- Lies on an earthed steel floor below a mains circuit board. A wire strand or lead hanging from the board must not touch the steel.
- Voltage: 240 V, 339 V peak.
- Datum: the board's front left corner, seen from above; x right, y back, in mm.
- Board: 98 × 78, its underside 10.8 above the floor.
- Four standoffs, ø4.2, already fixed in the floor: (5,5), (93,5), (5,73), (93,73). The part is lowered over them.
- Nut of a case foot, ø8.7 and 2 high, on the floor at (84,50). The foot's screw ends 3.4 above the floor.
- Earth washers, ø8, which must clamp on bare metal: (82,86) and (−12,66).
- The floor's bend starts at x 101.8; a bulkhead stands at y −6.
- No load. Warm room air from a fan; the surroundings reach 40 °C.
- One per controller, 1,500 a year.

Only a thin barrier is needed here, since the board already stands 10.8 mm clear. I take 0.5 mm polycarbonate of flame class V0, because it lies under mains parts. At about 15 kV/mm it withstands some 7.5 kV, against a peak of 339 V. Die-cutting gives the outline and all holes in one stroke.

The sheet is 102 x 82 mm, 2 mm larger than the board on every side, so a strand hanging from the board's edge still meets plastic. More would do harm at the back: the edge is 2 mm from the earth washer, which has to bite on metal. On the right it stops 1.8 mm before the floor's bend. The corners have a 2 mm radius.

The standoff holes are 5 mm, 0.4 mm clear all round, so the sheet drops over four posts at once. The foot's nut gets no hole. A 10 mm one would let the sheet lie flat, but it would leave the earthed nut and screw end bare, 7.4 mm below the board, where a hanging strand can touch them. So the sheet rests on the screw's end and rises some 4 mm on the right, which does no harm: it is still 6 mm below the board.

CAD program (CadQuery, mm):

```python
"""Insulating sheet, underside at z = 0; the board's front left corner, the brief's datum, is at x -4, y 366."""

import cadquery as cq

STANDOFF_D = 4.2
PANE_T = 0.5
MAINS_BOARD, MAINS_HOLES = ((-4, 94), (366, 444)), [(1, 371), (89, 371), (1, 439), (89, 439)]

(x0, x1), (y0, y1) = [(a - 2, b + 2) for a, b in MAINS_BOARD]

sheet = (
    cq.Workplane("XY")
    .box(x1 - x0, y1 - y0, PANE_T, centered=False)
    .translate((x0, y0, 0))
    .edges("|Z")
    .fillet(2)
    .faces(">Z")
    .workplane(origin=(0, 0, 0))
    .pushPoints(MAINS_HOLES)
    .hole(STANDOFF_D + 0.8)  # none over the foot's nut, which is earthed
)

result = sheet
```
